To zero a robot's wrist axes, a gauge cartridge with an M12 thread has to stand over a notch in a turning rim, its head bearing exactly 18 mm above the rim's surface. This piece, 3,000 a year, carries the cartridge from the reducer's fixed case, where a flat at least 20 mm wide lies 3 mm higher than the rim, with two M5 threads 43 and 56 mm from the notch's axis. The only load is the cartridge's spring and a dial gauge, in weld spatter and wash water.

The heights settle the thickness: 18 mm to the cartridge's head less the 3 mm of the flat leaves 15. The flat takes 20 of width. A bright flat bar of 20 x 15 has both sizes as it comes, so the piece is sawn off at 71 mm and needs no milling.

The M12 thread goes right through, 9 mm from one end, so the cartridge's pin reaches the rim and 3 mm of steel remain in front of the thread. The two 5.5 mm holes lie in line behind it, 43 and 56 mm away, and the bar overhangs the rim with nothing but a spring's force on it.

C45 gives the thread a firm hold when cartridges are changed. The bar is blackened, which keeps its thickness true where paint would not.

The part in OpenSCAD (millimetres):

```openscad
// Gauge holder. It carries a gauge cartridge from the case of the A4 or A6 reducer over the turning flange.

$fn = 96;
eps = 0.01;

clear_m5 = 5.5;
gauge_holder = [20, 71, 15];
gauge_holder_nose = 9;
screw_spots = [[0, -43], [0, -56]];
gauge_thread = 12;

width = gauge_holder[0];
length = gauge_holder[1];
thick = gauge_holder[2];

module drill(d, spots) {
    for (p = spots)
        translate([p[0], p[1], -eps])
            cylinder(d = d, h = thick + 2 * eps);
}

difference() {
    translate([-width / 2, gauge_holder_nose - length, 0])
        cube([width, length, thick]);
    drill(clear_m5, screw_spots);
    drill(gauge_thread, [[0, 0]]);
}
```
